- A row of wires runs down a tube through the middle of a robot joint. This part holds them at the tube's output end, so that twist and pull don't reach the plugs beyond.
- Tube: bore 12 mm, 14 mm outside at its end.
- The tube's end is flush with the floor of a recess in the surrounding flange, 62 mm wide and 5 mm deep. The wires begin to bend away sideways inside it.
- Wires: 1.8 mm in diameter, side by side at 2.1 mm pitch. Two of the joints have five wires, the third has three.
- Motion: the joint turns one whole turn each way, and the wires twist with it.
- It is pushed in by hand, and must come out again for service. The plug at this end of the wires is fitted last.
- Traces of gear grease are possible.
- 18,000 a year.

Rubber can grip the wires without cutting their insulation, and can hold itself in the tube without a screw. NBR stands grease, and compression moulding makes the plug, its brim and the slot in one piece.

The plug is 12.3 mm in diameter and 5 mm long. Pressed into the 12 mm bore it is squeezed by 0.15 mm a side, and passes that squeeze on to the wires. The slot is 1.4 mm wide for 1.8 mm wires, so it grips them flat in their row. It is 9.8 mm long and takes five wires, which are threaded through it before their plug is fitted. Three are gripped just as well, because the squeeze acts across the row.

A brim, 17 mm across and 1 mm thick, stops on the end of the tube. It sets the depth, gives the fingers something to pull, and leaves 4 mm of the recess for the wires to begin their bend.

The part in FreeCAD (millimetres):

```python
"""Large wire clamp."""

import FreeCAD as App
import Part
from FreeCAD import Vector

tube_bore = 12
LANE = 2.1
CLAMP_SLOT, CLAMP_L, CLAMP_TIGHT, CLAMP_BRIM, CLAMP_BRIM_T = 1.4, 5, 0.15, 2.5, 1  # the rubber clamp that holds the wires at the output end of a central tube
WIRES = 5


def clamp_slot():
    r, y, z = CLAMP_SLOT / 2, (WIRES - 1) * LANE / 2, -CLAMP_BRIM_T
    edges = [
        Part.LineSegment(Vector(r, -y, z), Vector(r, y, z)).toShape(),
        Part.Arc(Vector(r, y, z), Vector(0, y + r, z), Vector(-r, y, z)).toShape(),
        Part.LineSegment(Vector(-r, y, z), Vector(-r, -y, z)).toShape(),
        Part.Arc(Vector(-r, -y, z), Vector(0, -y - r, z), Vector(r, -y, z)).toShape(),
    ]
    return Part.Face(Part.Wire(edges)).extrude(Vector(0, 0, CLAMP_BRIM_T + CLAMP_L))


# A rubber plug in the output end of the central tube, whose bore squeezes it onto the wires
plug_r, brim = tube_bore / 2 + CLAMP_TIGHT, tube_bore / 2 + CLAMP_BRIM
plug = Part.makeCylinder(plug_r, CLAMP_L)
plug = plug.makeChamfer(0.2, [e for e in plug.Edges if abs(e.CenterOfMass.z - CLAMP_L) < 1e-6])
part = Part.makeCylinder(brim, CLAMP_BRIM_T, Vector(0, 0, -CLAMP_BRIM_T)).fuse(plug).removeSplitter()
part = part.cut(clamp_slot())

result = part
Part.show(result)
```
